- The fixed pin on which a robot's balancing cylinder swings; it stands out from an iron casting at one end only.
- Datum: the casting's boss face. The boss has a 40 mm bore, 50 deep. In its 12 mm floor are two M8 threads, 11 mm above and below the axis.
- Outward from the face come a loose spacer 27 long, with a 41 mm bore, and a bearing 40 x 80 x 28.
- A cover outside the bearing presses its inner ring toward the boss, with two screws on the same two lines.
- The cylinder pulls with up to 37 kN, within about 20° of level.
- Room beyond the bearing: 25 mm.
- 60 a year, indoors.

Bending at the boss face governs. The pull acts in the bearing's middle, 27 + 14 = 41 mm out, so the moment is 37,000 × 41 = 1.5 million N mm and the stress about 250 MPa. S355 would leave little margin under a pulsing load, so I take 42CrMo4.

The pin is a plain cylinder, 39.98 across and 104 long: 50 in the bore, 27 through the spacer and 27 in the bearing. It ends 1 mm inside the bearing's outer side. A flush pin, 105 long, would not do: with general tolerances on pin, bore and spacer (0.3 + 0.3 + 0.2) and a ring up to 0.12 narrow, it could stand 0.9 mm proud. The cover would then sit on the pin and leave ring and spacer loose. With the shorter pin the cover always reaches the inner ring, and keeps the pin in with a little end play.

Two 9 mm holes run through its whole length, in line with the threads in the floor. The same long screws thus hold cover, bearing, spacer and pin. The holes lie one above the other, close to the neutral plane of a nearly level pull, where they cost almost no strength.

It is turned, drilled, ground for both fits and blackened, with 1 mm chamfers to lead it in.

The model, in FreeCAD:

```python
"""Pivot pin. z = 0 is the bearing's inner side, 27 outward from the boss face; z points outward, y up."""

import FreeCAD as App
import Part
from FreeCAD import Vector

CLEAR = {8: 9}
PIVOT_BOSS = (52, -274)  # radius, face
BALANCE_Y = -315  # the counterbalance's plane
PIN_D = 40
PIN_DEPTH = 50
PIN_SCREW = 11
EYE_BEARING = (PIN_D, 80, 28)

PIVOT_STAND = PIVOT_BOSS[1] - BALANCE_Y - EYE_BEARING[2] / 2  # boss face to bearing
PIVOT_PIN_GAP = 1  # from the pin's outer end to the cover, so that the cover always reaches the bearing's inner ring


def make_pivot_pin():
    z0, z1 = -PIN_DEPTH - PIVOT_STAND, EYE_BEARING[2] - PIVOT_PIN_GAP
    pin = Part.makeCylinder(PIN_D / 2 - 0.01, z1 - z0, Vector(0, 0, z0))
    pin = pin.makeChamfer(1, [e for e in pin.Edges if isinstance(e.Curve, Part.Circle)])
    holes = [Part.makeCylinder(CLEAR[8] / 2, z1 - z0 + 2, Vector(0, y, z0 - 1)) for y in (-PIN_SCREW, PIN_SCREW)]
    return pin.cut(holes)


result = make_pivot_pin()
Part.show(result)
```
